This is the housing between the two hand-set joints of a scanner's wrist, which people turn by hand all day. Datum: the point where the upright swivel axis crosses the level tilt axis.

Above, a stem's 76 mm flange seats at 52 mm, with a 20 × 3 mm spigot and four M5 screws on a 44 mm circle. In front, a friction ring, 56 × 76 mm, is bonded on at 45 mm. A hollow 25 mm pivot turns in two 25 × 37 × 7 bearings, one flush with that face, one with its rear at 22 mm. Behind it sit 50 mm disc springs and a nut, fitted from the rear and closed by an M56x1.5 cap seated at −48 mm. A 6 mm pin on the pivot, at 24 mm radius and straight above the tilt axis at mid-tilt, enters the front by 4.5 mm and must stop the tilt at ±90°. An M6 screw from the side locks the pivot. A 4 mm cable with a 10 mm connector and two 4 mm air tubes pass from stem to pivot. Payload 3 kg; two a year.

Hands work all round this piece, so it is a ball of 62 mm radius with no corners to knock against. Most of it is round about the tilt axis, which makes it a turned part. 6061 aluminium keeps the hanging weight down, and the outside is painted.

The two bearing seats are bored on one axis, with a 33 mm shoulder between them that holds the outer rings apart. Behind them a 52 mm chamber clears the 50 mm springs, and it opens to the M56x1.5 thread, wide enough to fit springs and nut from the rear.

A flat is milled at 52 mm for the stem, with a 20 mm pilot 4 mm deep, so the flange seats before the spigot bottoms. The 15 mm hole below it passes the connector and the air tubes. On the front face a half-circle groove, 6.2 mm wide and 5 mm deep, lets the pin swing 90° each way. The M6 locking thread starts in a 9 mm bore, which keeps the screw inside the ball.

The part in build123d (millimetres):

```python
"""Ball. z forward along the tilt axis, y up, so that UP below points forward and FRONT points down; thread M56x1.5 for the cap."""

import math
from build123d import *

UP = (0, 0, 1)
LEFT = (-1, 0, 0)
FRONT = (0, -1, 0)
LEAD_IN = 0.5
PRESS = 0.02  # a bearing's seat is so much under size
STEM_BORE = 14
STEM_PCD = 44
BEARING_D = 37
BEARING_H = 7
BALL_R, BALL_TOP, BALL_FACE, BALL_REAR, BALL_ROOM = 62, 52, 45, -48, 56
PIVOT_SEAT = 29
B_SWING = 90
B_PIN_R = 24
B_PIN = 6


def on(point, z=UP, x=None):
    """The place whose z axis, and x axis if given, point that way."""
    return Plane(point, x_dir=x, z_dir=z).location


def polar(r, angle):
    return r * math.cos(math.radians(angle)), r * math.sin(math.radians(angle))


def circle(d, count, start=45):
    return [polar(d / 2, start + 360 * k / count) for k in range(count)]


def block(xs, ys, zs, mode=Mode.ADD):
    with Locations((sum(xs) / 2, sum(ys) / 2, sum(zs) / 2)):
        Box(abs(xs[1] - xs[0]), abs(ys[1] - ys[0]), abs(zs[1] - zs[0]), mode=mode)


def half(size):
    return -size / 2, size / 2


def boss(d, length, along, points, mode=Mode.ADD):
    with Locations(*[on(p, along) for p in points]):
        Cylinder(d / 2, length, align=(Align.CENTER, Align.CENTER, Align.MIN), mode=mode)


def bore(d, depth, along, points):
    boss(d, depth, along, points, Mode.SUBTRACT)


def lead_in(d, along, point):
    with Locations(on(point, along)):
        Cone(d / 2 + LEAD_IN, d / 2, LEAD_IN, align=(Align.CENTER, Align.CENTER, Align.MIN), mode=Mode.SUBTRACT)


def outline(corners, plane=Plane.XY):
    """A sketch through its corners; a third number is the radius of the arc that arrives there."""
    with BuildSketch() as sketch:
        with BuildLine():
            for a, b in zip(corners, corners[1:] + corners[:1]):
                RadiusArc(a[:2], b[:2], b[2]) if len(b) > 2 else Line(a[:2], b[:2])
        make_face()
    face = sketch.face()
    return plane * (face if face.normal_at().Z > 0 else -face)


def spin(profile, mode=Mode.ADD):
    """Turns a profile of (radius, z) about the z axis."""
    revolve(outline(profile, Plane.XZ), Axis.Z, mode=mode)


SEAT_R = (BEARING_D - PRESS) / 2


def chord(z):
    """The ball's radius at that distance from its centre."""
    return math.sqrt(BALL_R ** 2 - z ** 2)


BALL_FLOOR, BALL_LOCK_Z, CAP_THREAD = PIVOT_SEAT - BEARING_H + 1, (PIVOT_SEAT + BALL_FACE - BEARING_H) / 2, 8
BALL = [(BALL_ROOM / 2, BALL_REAR), (chord(BALL_REAR), BALL_REAR), (BALL_R, 0, -BALL_R), (chord(BALL_FACE), BALL_FACE, -BALL_R), (SEAT_R + 0.5, BALL_FACE), (SEAT_R, BALL_FACE - 0.5), (SEAT_R, BALL_FACE - BEARING_H),
        (16.5, BALL_FACE - BEARING_H), (16.5, PIVOT_SEAT), (SEAT_R, PIVOT_SEAT), (SEAT_R, BALL_FLOOR), (BALL_ROOM / 2 - 2, BALL_FLOOR), (BALL_ROOM / 2 - 2, BALL_REAR + CAP_THREAD + 4), (BALL_ROOM / 2, BALL_REAR + CAP_THREAD + 4)]
B_GROOVE, BALL_PILOT = (B_PIN + 0.2, 5), 20

with BuildPart() as ball:
    spin(BALL)
    block(half(2 * BALL_R), (BALL_TOP, BALL_R), half(2 * BALL_R), Mode.SUBTRACT)
    bore(BALL_PILOT, 4, FRONT, [(0, BALL_TOP, 0)])
    lead_in(BALL_PILOT, FRONT, (0, BALL_TOP, 0))
    bore(STEM_BORE + 1, BALL_TOP, FRONT, [(0, BALL_TOP, 0)])
    bore(5, 10, FRONT, [(x, BALL_TOP, z) for x, z in circle(STEM_PCD, 4)])
    bore(9, BALL_R - 30, LEFT, [(BALL_R, 0, BALL_LOCK_Z)])
    bore(6, BALL_R, LEFT, [(BALL_R, 0, BALL_LOCK_Z)])  # locking screw of the tilt
    with BuildSketch(Plane.XY.offset(BALL_FACE)):
        SlotArc(CenterArc((0, 0), B_PIN_R, 90 - B_SWING, 2 * B_SWING, mode=Mode.PRIVATE), B_GROOVE[0])
    extrude(amount=-B_GROOVE[1], mode=Mode.SUBTRACT)

result = ball.part
```
